- Shuts the mouth of one slot in a wound rotor, so that the wires stay in and can't touch the steel at the mouth.
- Radii are from the rotor's axis, widths from the slot's middle line.
- The mouth is 2.4 mm wide, in a core 28 mm long with a 0.8 mm insulator on each end.
- A film lining lies under the steel on both sides. Its edges stop 1.5 mm from the middle line, with their inner faces at 12.4 mm radius, and slope inward from there at 16°.
- The wires reach out to 11.9 mm radius.
- At 15,900 rpm the slot's 2.3 g of copper, at about 10 mm radius, presses outward.
- It goes in endways after winding; varnish follows.
- 2.5 million a year.

The copper presses outward with 2.3 g × 10 mm × 1,665² = 64 N, or 2.3 N per millimetre of core. Polyester film insulates and slides in easily. At 0.35 mm thick, and with the whole load taken across the 3 mm between the lining's edges, it bends at about 42 MPa, well within the film's strength.

A flat strip would touch the sloping lining only at its edges. This one is crowned from the reel into a low roof with a 5 mm radius at its ridge, so its wings lie flat under the lining at the same 16°. It is 6 mm wide, which puts 1.5 mm under each edge of the lining, and the load only seats it harder.

Its length is 29.6 mm, flush with the outer faces of both insulators, so no steel is bare at the ends.

The model, in build123d:

```python
"""Slot wedge. Pushed in over the coils; it shuts the slot's mouth."""

import math
from build123d import *

TEETH = 5
TOOTH_ANGLE = 360 / TEETH
LAMINATIONS = 56  # the die gauges the strip and parts the pack at 28 +-0.25, whatever the count
LAMINATION_T = 0.5
CORE_L = LAMINATIONS * LAMINATION_T
TOOTH_W = 4.4
SHOE_BORE = 25.4
SHOE_ROOT_R = 1.5
SLOT_FOOT_R = 1.1
INSULATOR_T = 0.8
LINER_T = 0.25
LINER_OPEN = 3  # between its edges, under the shoes
WEDGE_T = 0.35
WEDGE_W = 6
WEDGE_R = 5


def radial(radius, angle):
    return Vector(radius, 0).rotate(Axis.Z, angle)


def bent_strip(corners, radii, thickness, plane=Plane.XY):
    """The section of a strip, from the corners and radii of its middle line."""
    with BuildSketch(plane) as sketch:
        with BuildLine():
            FilletPolyline(*corners, radius=radii)
        trace(line_width=thickness)
    return sketch.sketch


def liner_corners():
    """The liner's middle line in the slot at +x, and its radii: from under one shoe round the slot's foot to the other shoe."""
    half, reach = math.radians(TOOTH_ANGLE / 2), (SHOE_BORE - LINER_T) / 2
    flank = (TOOTH_W + LINER_T) / 2
    shoulder = radial(reach, math.degrees(half - math.asin(flank / reach)))
    edge = radial(reach, math.degrees(math.asin(LINER_OPEN / 2 / reach)))
    corners = [(edge.X, -edge.Y), (shoulder.X, -shoulder.Y), (flank / math.sin(half), 0), (shoulder.X, shoulder.Y), (edge.X, edge.Y)]
    return corners, [radius - LINER_T / 2 for radius in (SHOE_ROOT_R, SLOT_FOOT_R, SHOE_ROOT_R)]


def wedge_corners():
    """The wedge's middle line, with a wing under each of the liner's flaps, and its radius."""
    shoulder, edge = (Vector(corner) for corner in liner_corners()[0][-2:])
    slope = (edge.X - shoulder.X) / (shoulder.Y - edge.Y)
    crown = edge.X + slope * edge.Y - (LINER_T + WEDGE_T) / 2 * math.hypot(1, slope)
    wing = crown - slope * WEDGE_W / 2
    return [(wing, -WEDGE_W / 2), (crown, 0), (wing, WEDGE_W / 2)], [WEDGE_R]


with BuildPart() as wedge:
    extrude(bent_strip(*wedge_corners(), WEDGE_T), amount=CORE_L + 2 * INSULATOR_T, dir=(0, 0, 1))

result = wedge.part
```
